The rear wall of our console, 250 mm wide in 1.21 mm steel, has a slot 26.4 mm wide in its middle that runs out through the top rim. The wall needs its strength back there.

Datum: the middle of the wall's inner face. In front of the slot stands a steel channel, 30.2 wide, that reaches 10.2 mm into the box. It holds a post, and a hand leaning on that post pushes the channel's top forward with about 150 N. Your part joins wall and channel about 7 mm below the rim.

Keep clear of the lid's nuts, 8 mm across at x = ±107.5, and of a cable loom that rises at x = -90, between 18 and 26 mm in front of the wall. At that height other parts begin 35 mm from the wall; a cable grommet on the channel's front ends 8 mm below the rim. 100 a year, indoors.

What is missing is a beam across the slot, and the push lies in a level plane. A flat plate on edge to that push is enough: DC01, 1.21 mm, laser-cut and welded to the wall and the channel, with no bend.

A notch 30.6 mm wide fits round the channel with 0.2 mm on each side. The plate is 32 mm deep there, which leaves 21.8 mm in front of the channel. The thin wall beside the slot gives under the push, so the plate must count on the side walls, 250 mm apart: 150 × 250 / 4 = 9380 N·mm on a modulus of 96 mm³, or 98 MPa. DC01 may yield from 140 MPa. With a depth of 25 mm, the 14.8 mm in front of the channel would have 44 mm³ and see about 210 MPa, and the plate could bend for good. At 32 mm it still ends 3 mm short of the other parts. The power supply, which stands on the floor 15 mm from the wall, goes in after the plate: whoever plans the assembly is asked to have it lowered about 20 mm ahead of its place and slid back. How far the whole wall gives must be tried on a first tub.

To each side the plate runs on to x = ±100, so that the welds spread the load along the wall, and it stops short of the lid's nuts. It tapers to 8 mm at the ends. At full depth it would run into the loom; tapered, it clears it by about 5 mm.

The model, in FreeCAD:

```python
"""Rear rib."""

import FreeCAD as App
import Part
from FreeCAD import Vector

SHEET = 1.21
PLATE = 1.9
TUB_D = 259
CORNER_GAP = 0.2  # on each side of the channel
TUBE_W = 25.4
POST_FRONT, POST_PLAY = 120, 0.5
RIB_W = 200
RIB_DEEP = 32  # what lies in front of the channel carries the push
RIB_END = 8

SADDLE_INNER, SADDLE_DEEP = TUBE_W / 2 + POST_PLAY, TUB_D / 2 - SHEET - POST_FRONT


def rib_outline():
    """Bridges the rear wall's slot, round the channel; the wall's inner face lies on y = 0, the box toward -y, and the plate's underside on z = 0"""
    notch = SADDLE_INNER + PLATE + CORNER_GAP
    half = [
        Vector(2 * notch, -RIB_DEEP, 0),
        Vector(RIB_W / 2, -RIB_END, 0),
        Vector(RIB_W / 2, 0, 0),
        Vector(notch, 0, 0),
        Vector(notch, -SADDLE_DEEP - PLATE, 0),
    ]
    points = half + [Vector(-p.x, p.y, 0) for p in reversed(half)]
    return Part.Face(Part.makePolygon(points + [points[0]]))


outline = rib_outline()
thick = SHEET

part = outline.extrude(Vector(0, 0, thick))
corners = [
    e for e in part.Edges
    if abs(abs(e.CenterOfMass.x) - RIB_W / 2) < 1e-4
    and abs(e.CenterOfMass.y + RIB_END) < 1e-4
]
result = part.makeFillet(RIB_END / 2, corners)
Part.show(result)
```
